- Front end of a steerable scope that travels through the airways. It holds the camera, two lamps and the mouth of the tool channel.
- It is bonded into a steel ring of 3.4 mm bore. Four wire guides inside, a quarter turn apart, begin about 2.5 mm from the ring's end. Each bows inward with a radius of 2 mm, to 1.14 mm from the axis, and the channel tube must pass between them.
- Braid and rubber skin cover the ring up to 4.4 mm, and their cut ends must be covered. Nothing may stand out beyond 4.4 mm.
- To be held: a camera in a 0.9 mm sleeve, 3 mm long; two lamps in 0.55 mm sleeves, 1.5 mm long; a channel tube of 1.4 mm. All look or open forward, and their leads run back through the ring.
- It touches tissue and body fluids, and must not scratch.
- 20 a year with new robots, and one more for each further patient, as a scope serves one patient only.

The holes for four round parts must pass through a spigot of 3.37 mm, so their arrangement is the whole problem. The 1.45 mm channel hole lies 0.62 mm to one side of the centre and the 0.95 mm camera hole 0.9 mm to the other. The two 0.6 mm lamp holes fill the corners beside the camera. Every wall between holes, and out to the spigot's surface, is then at least 0.3 mm.

All holes run straight through the 5 mm length, so they can be drilled in one setting and the leads leave at the back. Each is 0.05 mm over its part, for adhesive.

The spigot is 1.5 mm long and stays clear of the wire guides. It is round and can be bonded at any angle, but the channel tube fits at few: midway between two guides it clears them by 0.03 mm, and in line with one it fouls it by 0.18 mm. So turn the head until the channel hole lies midway between two guides, within 4°, and check with the tube in place before the adhesive sets. The head in front is 4.4 mm across and 3.5 mm long; its shoulder covers the ends of braid and skin. A 0.4 mm chamfer eases its front edge past tissue. With the chamfer alone the head could still scratch: it leaves two edges, and a plain rear rim would be a sharp square corner that leads when the scope is drawn back. So the chamfer's edges are rounded to 0.1 mm and the rear rim to 0.05 mm. The shoulder then covers the skin's end up to 4.3 mm across, and the small groove left outside that is filled flush with adhesive. Stainless steel 316, turned and passivated, suits body fluids.

The model, in build123d:

```python
"""Distal head."""

from build123d import *

SCOPE_D = 4.4
HEAD_L, HEAD_SPIGOT, HEAD_SPIGOT_D = 3.5, 1.5, 3.37
FRONT_ROUND, REAR_ROUND = 0.1, 0.05  # on the edges that pass tissue, going in and drawn back
CHANNEL, CAMERA, LAMPS = (1.45, 0.62, 0), (0.95, -0.9, 0), [(0.6, -0.43, -0.98), (0.6, -0.43, 0.98)]  # hole, x, y
HIGH = (Align.CENTER, Align.CENTER, Align.MAX)


def half_section(*corners):
    """A face to revolve about z. Corners are (diameter, z) or (diameter, z, chamfer)."""
    points, plain = [], [Vector(c[0] / 2, c[1]) for c in corners]
    for k, corner in enumerate(corners):
        neighbours = (plain[k - 1], plain[(k + 1) % len(plain)])
        points += [plain[k] + (other - plain[k]).normalized() * corner[2] for other in neighbours] if len(corner) > 2 else [plain[k]]
    with BuildSketch(Plane.XZ) as sketch:
        with BuildLine():
            Polyline(*points, close=True)
        make_face()
    return sketch.sketch


def drill(places, d, depth):
    with Locations(*places):
        Cylinder(d / 2, depth, align=HIGH, mode=Mode.SUBTRACT)


with BuildPart() as head:
    revolve(half_section((0, -HEAD_SPIGOT), (HEAD_SPIGOT_D, -HEAD_SPIGOT, 0.1), (HEAD_SPIGOT_D, 0), (SCOPE_D, 0), (SCOPE_D, HEAD_L, 0.4), (0, HEAD_L)), Axis.Z)
    # Both edges of the front chamfer, then the rear rim
    fillet(head.edges().filter_by(GeomType.CIRCLE).sort_by(Axis.Z)[-2:], FRONT_ROUND)
    fillet(head.edges().filter_by(GeomType.CIRCLE).sort_by_distance((SCOPE_D / 2, 0, 0))[0], REAR_ROUND)
    for d, x, y in (CHANNEL, CAMERA, *LAMPS):
        drill([Pos(x, y, HEAD_L)], d, HEAD_L + HEAD_SPIGOT)

result = head.part
```
